This housing holds a 2:1 bevel pair that turns a motor's drive upward into a gear case in a robot's base, outdoors and filled with oil, 40 a year. From the point where the shafts cross, the gear case's face lies 92 mm above, with four M12 screws and two 10 mm dowels on a 184 mm circle. The upright shaft's lower bearing (62 × 16) spans 66 to 82 mm below; the level shaft's bearing (72 × 27) spans 68 to 95 mm toward the motor, whose face is at 195 mm with a 114.3 mm pilot and four M12 on a 200 mm circle. An 80 mm coupling between them allows 0.17 mm of offset, the bevel wheel is 111 mm across, the motor peaks at 72 N m, and the base's floor is 106 mm below the crossing.

Two bearing seats and two flanges must keep their places round one point, in an oil-tight body. At 40 a year a cored sand casting in ductile iron does that in one piece; a weldment would have many seams to seal.

The form is two crossing barrels. The upright one has an outer radius of 78 mm and a core of 62.5 mm, which clears the bevel wheel and leaves at least 11.5 mm of wall at its sides. It ends 94 mm below the crossing, 12 mm above the base's floor.

The motor pilot and the 72 mm bearing seat are both bored from the motor's side, so one setting lines them up within what the coupling allows. The 100 mm cast opening is bored right through to the pilot's 114.3 mm, with a 120 mm room behind it, so bearing and coupling can pass. A wall between gears and coupling carries the bearing, with two M6 holes for retainers. Both flanges have machining stock, and an M16 drain sits low on the side.

CAD program (CadQuery, mm):

```python
"""Angle housing. The origin is the point where the shafts cross; x points toward the motor, and y up."""

import math
import cadquery as cq

STOCK, END_STOCK, DRAFT = 4, 5.5, math.tan(math.radians(1.5))  # machining stock on level faces, and at the parting on drafted ones
RING_FIT = 0.012  # a bearing's rings are this tight: k5 or m5 on the shaft, M6 in the housing
RING_SEAT = 2.8
MOTOR_PILOT, MOTOR_CIRCLE = 114.3, 200
WHEEL_BACK, PINION_BACK = 66, 68  # the bevel gears' back ends from the apex
BASE_TOP = 250
POD_CIRCLE = 184
MOTOR1_Z, MOTOR1_OUT = 158, 195  # motor 1: height of its axis, and its flange from the upright shaft
ANGLE_TOP, ANGLE_WALL = BASE_TOP - MOTOR1_Z, PINION_BACK + 27
RETAINER_CIRCLE = 86


def drafted(x0, x1, y0, y1, r, half):
    """A cast block that is widest at the parting, z = 0."""
    sections = []
    for z in (-half, 0, half):
        inset = abs(z) * DRAFT
        c = max(r - inset, 1)
        left, right, low, high = x0 + inset, x1 - inset, y0 + inset, y1 - inset
        sections.append(
            cq.Workplane("XY", origin=(0, 0, z))
            .moveTo(left + c, low)
            .lineTo(right - c, low)
            .tangentArcPoint((c, c))
            .lineTo(right, high - c)
            .tangentArcPoint((-c, c))
            .lineTo(left + c, high)
            .tangentArcPoint((-c, -c))
            .lineTo(left, low + c)
            .tangentArcPoint((c, -c))
            .close()
            .val()
        )
    return cq.Workplane(obj=cq.Solid.makeLoft(sections, True))


def about_x(points):
    """A solid of revolution about x through corners (x, r)."""
    return cq.Workplane("XZ").polyline(points).close().revolve(360, (0, 0, 0), (1, 0, 0))


def about_y(points):
    """A solid of revolution about y through corners (r, y)."""
    return cq.Workplane("XY").polyline(points).close().revolve(360, (0, 0, 0), (0, 1, 0))


# the casting's outside
gear_bowl = (
    about_y([(0, -94), (78, -90), (78, 70), (0, 70)])
    .edges("%CIRCLE").edges("<Y").fillet(22)
)
motor_tube = about_x([(0, 0), (0, 69), (90, 69), (100, 77), (180, 77), (180, 0)])
top_flange = drafted(-127, 112, 56, ANGLE_TOP + END_STOCK, 4, 124).intersect(
    cq.Workplane("XZ", origin=(-8, 40, 0)).rect(256, 248).extrude(-70).edges("|Y").fillet(60)
)
motor_flange = drafted(MOTOR1_OUT - 27, MOTOR1_OUT + END_STOCK, -90, 90, 4, 90).intersect(
    cq.Workplane("YZ", origin=(150, 0, 0)).circle(236 / 2).extrude(70)
)
drain_boss = cq.Workplane(obj=cq.Solid.makeCone(17 + 83 * DRAFT, 17, 83, pnt=cq.Vector(0, -42, 0)))
pattern = gear_bowl.union(motor_tube).union(top_flange).union(motor_flange).union(drain_boss)

# the casting's inside
gear_core = (
    cq.Workplane("XY", origin=(-4, 0, 0))
    .moveTo(0, -WHEEL_BACK + 4)
    .lineTo(62.5 - 3, -WHEEL_BACK + 4)
    .tangentArcPoint((3, 3))
    .lineTo(62.5, 160)
    .lineTo(0, 163)
    .close()
    .revolve(360, (0, 0, 0), (0, 1, 0))
)
motor_core = (
    cq.Workplane("XZ")
    .moveTo(0, 0)
    .lineTo(0, 57)
    .lineTo(61.5, 57)
    .lineTo(61.5, 27)
    .lineTo(ANGLE_WALL + STOCK, 27)
    .lineTo(ANGLE_WALL + STOCK, 60 - 5)
    .tangentArcPoint((5, 5))
    .lineTo(MOTOR1_OUT - 16, 60)
    .lineTo(MOTOR1_OUT - 16, 50)
    .lineTo(260, 50)
    .lineTo(263, 0)
    .close()
    .revolve(360, (0, 0, 0), (1, 0, 0))
)
housing = pattern.cut(gear_core.union(motor_core))

# top flange
top = cq.Workplane("ZX", origin=(0, ANGLE_TOP, 0))
housing = housing.cut(cq.Workplane("ZX", origin=(-8, ANGLE_TOP, 0)).rect(270, 270).extrude(END_STOCK + 0.5))

# bearing 6206 and shaft relief
r, y = (62 - RING_FIT) / 2, -WHEEL_BACK + 4
housing = housing.cut(
    about_y([(0, y - 22), (25, y - 22), (25, y - 20), (r, y - 20), (r, y - 1.5), (r + 1.5, y), (0, y)])
)

# gear case screws, M12
housing = housing.copyWorkplane(top).polarArray(POD_CIRCLE / 2, 45, 360, 4).cboreHole(10.3, 12, 22, 22 + 3 * 1.75)

# dowels
housing = housing.copyWorkplane(top).polarArray(POD_CIRCLE / 2, 0, 360, 2).cskHole(10, 11, 90, 14)
housing = housing.copyWorkplane(top).polarArray(POD_CIRCLE / 2, 0, 360, 2).hole(9.8, 16)

# motor flange and motor pilot
flange = cq.Workplane("YZ", origin=(MOTOR1_OUT, 0, 0))
housing = housing.cut(cq.Workplane("YZ", origin=(MOTOR1_OUT, 0, 0)).rect(200, 200).extrude(END_STOCK + 0.5))
r = MOTOR_PILOT / 2
housing = housing.cut(
    about_x([
        (MOTOR1_OUT - 18, 0),
        (MOTOR1_OUT - 18, r),
        (MOTOR1_OUT - RING_SEAT, r),
        (MOTOR1_OUT, r + RING_SEAT),
        (MOTOR1_OUT, 0),
    ])
)

# bearing wall, bearing 3207 and shoulder
r = (72 - RING_FIT) / 2
housing = housing.cut(
    about_x([
        (PINION_BACK - 8, 0),
        (PINION_BACK - 8, 63 / 2),
        (PINION_BACK, 63 / 2),
        (PINION_BACK, r),
        (ANGLE_WALL - 1, r),
        (ANGLE_WALL, r + 1),
        (ANGLE_WALL, 106 / 2),
        (ANGLE_WALL + STOCK + 0.5, 106 / 2),
        (ANGLE_WALL + STOCK + 0.5, 0),
    ])
)

# retainers, M6
wall = cq.Workplane("YZ", origin=(ANGLE_WALL, 0, 0))
housing = housing.copyWorkplane(wall).polarArray(RETAINER_CIRCLE / 2, 0, 360, 2).cboreHole(5, 6, 13, 13 + 3 * 1)

# motor screws, M12
housing = housing.copyWorkplane(flange).polarArray(MOTOR_CIRCLE / 2, 45, 360, 4).hole(12, 28)

# drain land and oil drain, M16
drain = cq.Workplane("XY", origin=(0, -42, 80))
housing = housing.cut(cq.Workplane("XY", origin=(0, -42, 80)).circle(30 / 2).extrude(3.5))
housing = housing.copyWorkplane(drain).hole(16, 24)

result = housing
```
